- Keeps a motor's copper windings off the iron in one slot of its stator.
- The slot runs 80 mm ±0.25 through the stack between two poles 45° apart. Measured from the motor's axis and one pole's centre line: neck face 4 mm aside, from 30.1 to 37.8 mm out; flat back at 37.8 mm, meeting the other pole's back halfway; shoe flank from (30.1, 4) to (27.2, 9.2). Inner corners have 0.8 mm radii.
- Enamelled 1.05 mm wire is wound tight over the liner, at 60 V. A needle passes through the slot's mouth between the shoes.
- At both ends a moulded insulator bridges each neck, its underside 2.2 mm above the stack. No bare iron may show at that joint.
- Copper may reach about 120 °C, and its heat must get out through the liner.
- 160,000 a year.

Film fits here better than a moulded sleeve, because every tenth of a millimetre takes room from the copper and slows its heat. PET of 0.25 mm stands 60 V easily and is stiff enough to keep its folds. Its temperature limit is not far above 120 °C, so a heat run has to confirm it.

The blank is a plain strip, cut on a steel-rule die and creased hot along five lines, to lie flat on both shoes, both necks and the two halves of the back. The legs on the shoes are 4.6 mm long. The flank is 5.9 mm, so they stop short of the slot's mouth and the needle does not catch them.

It is 84 mm long and stands out 2 mm at each end. That closes the corner between iron and insulator, yet stays 0.2 mm below the insulator's underside on an 80 mm stack. The shortest stack, 79.75 mm, leaves 84.15 mm between the two undersides, so the blank is cut to 84 mm +0/-0.4 and the film is never crushed.

The part in build123d (millimetres):

```python
"""Slot liner."""

from math import cos, degrees, radians, sin, tan
from build123d import *

STACK_L = 80
POLES, POLE_TEETH, POLE_TOOTH_PITCH = 8, 6, 6.9
BORE_D, NECK_W, SHOE_TIP, SHOE_BACK, SLOT_BACK, SLOT_R = 53, 8, 28.7, 30.1, 37.8, 0.8
TOOTH_W = 1.3
SHOE_ANGLE = (POLE_TEETH - 1) / 2 * POLE_TOOTH_PITCH + degrees(TOOTH_W / BORE_D)
LINER_T, LINER_LEG, CUFF = 0.25, 4.6, 2  # a liner stands out of the stack by its cuff at both ends
LINER_L = STACK_L + 2 * CUFF


def polar(r, angle):
    return r * cos(radians(angle)), r * sin(radians(angle))


def turned(point, angle):
    x, y, *rest = point
    c, s = polar(1, angle)
    return (x * c - y * s, x * s + y * c, *rest)


def slot_corners():
    """The winding slot between the poles at 0 and 45 degrees, run out into the bore."""
    half = [polar(BORE_D / 2 - 1, SHOE_ANGLE), (*polar(SHOE_TIP, SHOE_ANGLE), 0.4), (SHOE_BACK, NECK_W / 2, SLOT_R), (SLOT_BACK, NECK_W / 2, SLOT_R)]
    other = [turned((x, -y, *r), 360 / POLES) for x, y, *r in reversed(half)]
    return half + [(SLOT_BACK, SLOT_BACK * tan(radians(180 / POLES)), SLOT_R)] + other


def liner_corners():
    """The liner's outer face: it lies on both shoes, both necks and the back of the slot."""
    tip, *corners, last_tip = [Vector(c[:2]) for c in slot_corners()[1:-1]]
    return [corners[0] + (tip - corners[0]).normalized() * LINER_LEG, *corners, corners[-1] + (last_tip - corners[-1]).normalized() * LINER_LEG]


with BuildPart() as liner:
    with BuildSketch():
        with BuildLine():
            FilletPolyline(*liner_corners(), radius=SLOT_R)
            offset(amount=LINER_T, side=Side.LEFT)
        make_face()
    extrude(amount=LINER_L, dir=(0, 0, 1))

result = liner.part
```
